- Encloses the rear of a sprung slide that keeps a cable conduit taut on a robot's forearm.
- Datum: the elbow axis; x forward, z up, y to the left, y = 0 in the tray's middle.
- It fits on a tray 190 mm wide outside, whose side walls end at z = 220. M6 threads in both walls at x = −90 and 140, z = 206.
- The slide's ring, 76 mm in diameter, is centred at z = 250. It rests at x = 95 to 125 and runs forward from there.
- The conduit, 50 mm thick and also at z = 250, comes in from the left. It crosses the tray's side near x = −76 at rest, and up to about x = 65 when drawn out.
- Another cover begins at x = 172.
- Light knocks only; weight counts. 200 a year.

Weight on a forearm is paid for at every joint behind it, so the cover is 2 mm 5052 sheet. It is laser-cut flat and folded twice to a channel, open below.

Inside it is 190 mm wide and fits over the tray. The side walls start at z = 190 and overlap the tray's by 30 mm, with a 6.6 mm hole for each of the four threads.

The roof lies at z = 300 and passes the ring by 10 mm. It runs from x = 30 to 170, which leaves 2 mm to the next cover. Behind it the channel is open above, and its right wall slopes down to z = 243 at x = −125.

The left wall has a slot for the conduit, open to the rear so that the conduit can be laid in. It is 62 mm high, 6 more than the conduit on each side, and ends at x = 130 with rounded corners.

Behind the roof the slot is open above as well. The strip over it so ends square at x = 30, level with the roof's rear edge, with its lower corner rounded to 5 mm. If the left wall sloped down like the right one, the slot's upper edge would run out into the slope at x = 0. That would leave a 17° point of sheet, 30 mm long, behind the roof and only 6 mm above the moving conduit, where it could cut a hand or catch the conduit.

CAD program (CadQuery, mm):

```python
"""Hose cover."""

import cadquery as cq

CLEAR = {3: 3.4, 4: 4.5, 5: 5.5, 6: 6.6, 8: 9, 10: 11, 12: 13.5, 16: 17.5, 20: 22, 24: 26}
PAD_Z = 178
TRAY = (-195, 580, 190)
COVER_T = 2
COVER_TOP, COVER_SEAM = 300, 170
HOSE_COVER = [(-125, PAD_Z + 12), (COVER_SEAM, PAD_Z + 12), (COVER_SEAM, COVER_TOP), (30, COVER_TOP), (30, 290), (-125, 243)]
HOSE_COVER_HOLES = [(x, PAD_Z + 28) for x in (-90, COVER_SEAM - 30)]
CONDUIT_Z = 250
LOOP_SLOT = (130, 62)


def rounded_block(w, h, top, r):
    """A block along x, w wide and h high, with its two upper long edges rounded."""
    return (
        cq.Workplane("XY", origin=(-200, 0, top - h))
        .box(800, w, h, centered=(False, True, False))
        .edges("|X and >Z")
        .fillet(r)
    )


def folded(w, h, t):
    """A sheet channel, w by h outside, open below."""
    return rounded_block(w, h, COVER_TOP, 2.5 * t).cut(rounded_block(w - 2 * t, h - t, COVER_TOP - t, 1.5 * t))


width = TRAY[2] + 2 * COVER_T
end, height = LOOP_SLOT

low, high, rear = CONDUIT_Z - height / 2, CONDUIT_Z + height / 2, HOSE_COVER[3][0]

# Behind the roof the slot is open above, so that no point of sheet is left over the conduit
slot = (
    cq.Workplane("XZ")
    .polyline([(TRAY[0], low), (end, low), (end, high), (rear, high), (rear, COVER_TOP + 10), (TRAY[0], COVER_TOP + 10)])
    .close()
    .extrude(-width)
    .edges("|Y and >X")
    .fillet(25)
    .edges(cq.selectors.NearestToPointSelector((rear, width / 2, high)))
    .fillet(5)  # the strip's lower corner
)

side = cq.Workplane("XZ").polyline(HOSE_COVER).close().extrude(width, both=True)
holes = cq.Workplane("XZ").pushPoints(HOSE_COVER_HOLES).circle(CLEAR[6] / 2).extrude(width, both=True)

result = folded(width, 150, COVER_T).intersect(side).cut(holes).cut(slot)
```
